A sliding carriage in a bed runs on four plastic wheels, and each needs an axle: 16,000 a year.

Datum is the outer face of the carriage's side plate. The plate is 4 mm thick with an 8.5 mm hole, and an M8 lock nut about 9 mm high goes on behind it. The wheel's hub starts at the plate, is 16.5 mm long and has a 12.24 mm bore. It must turn freely and must not come off.

The wheel runs inside a steel channel whose back is 25 mm from the plate. The axle is put in and tightened through a 22 mm hole in that back. The hole's middle lies 0.9 mm above the axle of a wheel that stands in the channel, and the wheel has almost 2 mm of room above it. The wheel presses on it with up to 1,000 N, 9 mm from the plate. Indoor use, no servicing.

The axle has to be clamped hard while the wheel stays loose, so I use a step bolt. Its 12 mm shoulder is 17 mm long and is drawn tight on the plate, which leaves the 16.5 mm hub 0.5 mm of end play.

The head is 20 mm across and passes through the 22 mm hole, with the carriage lifted 1 mm to bring the two in line; otherwise under 0.1 mm is left below the head. At 5 mm thick it ends 22 mm from the plate, 3 short of the channel's back. A 6 mm hexagon socket lets it be held through the same hole.

The M8 end is 16 mm long: 4 for the plate, about 9 for the nut and some to spare. It begins with a 7.2 mm neck, so the shoulder seats squarely. The weakest section is the thread's 6.47 mm core, which starts 1.5 mm behind the plate's face and runs free to the nut, 4 mm behind it. Even if that core took all the bending, 1,000 N x 13 mm on 26.6 mm³ is 489 MPa, of the 640 of class 8.8.

At this number it is cold headed from 23MnB4 and zinc plated.

The model, in FreeCAD:

```python
"""Wheel bolt."""

import math

import FreeCAD as App
import Part
from FreeCAD import Vector

SHOULDER_D = 12
AXLE_L = 17
BOLT_THREAD, BOLT_HEAD_D, BOLT_HEAD_H, BOLT_KEY, BOLT_SOCKET, BOLT_NECK = 16, 20, 5, 6, 4, 1.5
shoulder = AXLE_L


def edges_at(shape, z):
    return [e for e in shape.Edges if all(abs(v.Z - z) < 1e-6 for v in e.Vertexes)]


neck = Part.makeCylinder(3.6, BOLT_NECK, Vector(0, 0, -BOLT_NECK))
thread = Part.makeCylinder(4, BOLT_THREAD - BOLT_NECK, Vector(0, 0, -BOLT_THREAD))
thread = thread.makeChamfer(0.6, edges_at(thread, -BOLT_THREAD))
head = Part.makeCylinder(BOLT_HEAD_D / 2, BOLT_HEAD_H, Vector(0, 0, shoulder))
head = head.makeChamfer(1, edges_at(head, shoulder + BOLT_HEAD_H))

socket_r = BOLT_KEY / math.cos(math.pi / 6) / 2  # ISO 2936 key
corners = [
    Vector(
        socket_r * math.cos(i * math.pi / 3),
        socket_r * math.sin(i * math.pi / 3),
        shoulder + BOLT_HEAD_H,
    )
    for i in range(6)
]
socket = Part.Face(Part.makePolygon(corners + [corners[0]])).extrude(Vector(0, 0, -BOLT_SOCKET))

result = (
    Part.makeCylinder(SHOULDER_D / 2, shoulder)
    .multiFuse([neck, thread, head])
    .cut(socket)
    .removeSplitter()
)
Part.show(result)
```
